In a servo's gear train this wheel turns at about 730 rpm round a fixed nylon hood, 5.8 mm in diameter, that rises 3.1 mm above the wheel's underside. A 9-tooth steel pinion (module 0.3, 20°, shift +0.5), 9 mm away, drives it at 50:9 with teeth from 0.4 mm below to 1.6 mm above that underside, and up to 0.21 N·m must pass to a 13-tooth pinion (module 0.4, 20°, shift +0.4) on the same axis, whose toothed end, turned to 5.5 mm, lies from 3.2 to 4.4 mm up. That pinion's bore runs on a 1.5 mm pin with 0.03 mm of play, which the joint must leave free. Another gear stands alongside, so above 1.7 mm the wheel must stay within 5.8 mm of its axis. It runs in grease, and 30,000 a year are wanted.

The hood stands where a hub would normally go, so the wheel becomes a hat: teeth on the brim, the hood inside, the pinion in the roof.

The brim has 50 teeth, 15.6 mm over the tips and 1.2 mm wide. It stays under the 1.7 mm level, where the neighbouring gear begins. The tooth force is 210 / 7.63 = 27.5 N, about 190 MPa at the root, so I use 16MnCr5 and case-harden the rim.

A 7.6 mm bore leaves 0.9 mm all round the hood. The crown is 9.6 mm across, which gives a 1 mm wall. The roof is 1.2 mm thick, the length of the pinion's end, and its toothed hole takes the torque by form. The hole is tighter than that end by only 0.02 mm across the tips and 0.01 mm on each tooth's thickness: even if the pinion's bore closed by the whole 0.02 mm, 0.01 mm of its play on the pin would be left.

The hat is turned on the bar, hollowed from the other side, broached and hobbed. The crown is smaller than the tooth roots, so the hob runs clear over it.

The part in CadQuery (millimetres):

```python
"""Second wheel. Hat-shaped, to cover the deck's hood."""

import math
import cadquery as cq

PRESSURE_ANGLE, BACKLASH = 20, 0.02
WHEEL_2 = (0.3, 50, 0, 15.6)
PINION_2 = (0.4, 13, 0.4, 6.3)
PRESS, LIGHT_PRESS = 0.02, 0.01
EDGE = 0.1
STUB_D = 5.5
WHEEL_2_T = 1.2
HAT_D, HAT_H, HAT_R, HAT_STEP_D, HAT_STEP_H = 9.6, 4.4, 0.5, 10.2, 0.3
HAT_BORE, HAT_ROOF = 7.6, 1.2


def level(z):
    return cq.Workplane("XY", origin=(0, 0, z))


def side_profile(*points):
    """A closed outline in the middle plane, as (x or radius, z)."""
    return cq.Workplane("XZ").polyline(points).close()


def polar(radius, angle):
    return radius * math.cos(angle), radius * math.sin(angle)


def root_diameter(gear):
    module, count, shift, _ = gear
    return module * (count - 2.5 + 2 * shift)


def teeth(plane, gear, tip_d, thinned=BACKLASH):
    """Involute teeth, the first on +x."""
    module, count, shift, _ = gear
    alpha = math.radians(PRESSURE_ANGLE)
    base_r, root_r, tip_r = module * count / 2 * math.cos(alpha), root_diameter(gear) / 2, tip_d / 2
    at_base = (math.pi / 2 + 2 * shift * math.tan(alpha) - thinned / module) / count + math.tan(alpha) - alpha

    def half_tooth(radius):
        roll = math.acos(min(base_r / radius, 1))
        return at_base - math.tan(roll) + roll

    radii = (root_r, (root_r + tip_r) / 2, tip_r)
    pitch = 2 * math.pi / count
    outline = plane.moveTo(*polar(root_r, -half_tooth(root_r)))
    for middle in (k * pitch for k in range(count)):
        rising = [polar(r, middle - half_tooth(r)) for r in radii]
        falling = [polar(r, middle + half_tooth(r)) for r in reversed(radii)]
        outline = (
            outline.threePointArc(*rising[1:])
            .threePointArc(polar(tip_r, middle), falling[0])
            .threePointArc(*falling[1:])
            .threePointArc(polar(root_r, middle + pitch / 2), polar(root_r, middle + pitch - half_tooth(root_r)))
        )
    return outline.close()


def stub_hole(pinion, stub_d, z):
    """The toothed hole for a pinion's stub: its teeth carry the torque, and it is only so tight that the pinion's bore stays free on its pin."""
    return teeth(level(z), pinion, stub_d - PRESS, BACKLASH + LIGHT_PRESS)


def gaps(gear, z):
    """What the hob takes from a blank."""
    return teeth(level(z).circle(gear[3] / 2 + 1), gear, gear[3] + 0.02)


r, ceiling, step_z = WHEEL_2[3] / 2, HAT_H - HAT_ROOF, WHEEL_2_T + HAT_STEP_H
wheel = (
    side_profile((0, ceiling), (HAT_BORE / 2, ceiling), (HAT_BORE / 2, 0), (r, 0), (r, WHEEL_2_T - EDGE), (r - EDGE, WHEEL_2_T), (HAT_STEP_D / 2, WHEEL_2_T),
                 (HAT_STEP_D / 2, step_z), (HAT_D / 2, step_z), (HAT_D / 2, HAT_H), (0, HAT_H))
    .revolve(360, (0, 0, 0), (0, 1, 0))
    .faces(">Z").edges().fillet(HAT_R)
    .cut(gaps(WHEEL_2, 0).extrude(WHEEL_2_T))
    .cut(stub_hole(PINION_2, STUB_D, ceiling).extrude(HAT_ROOF))
)

result = wheel
```
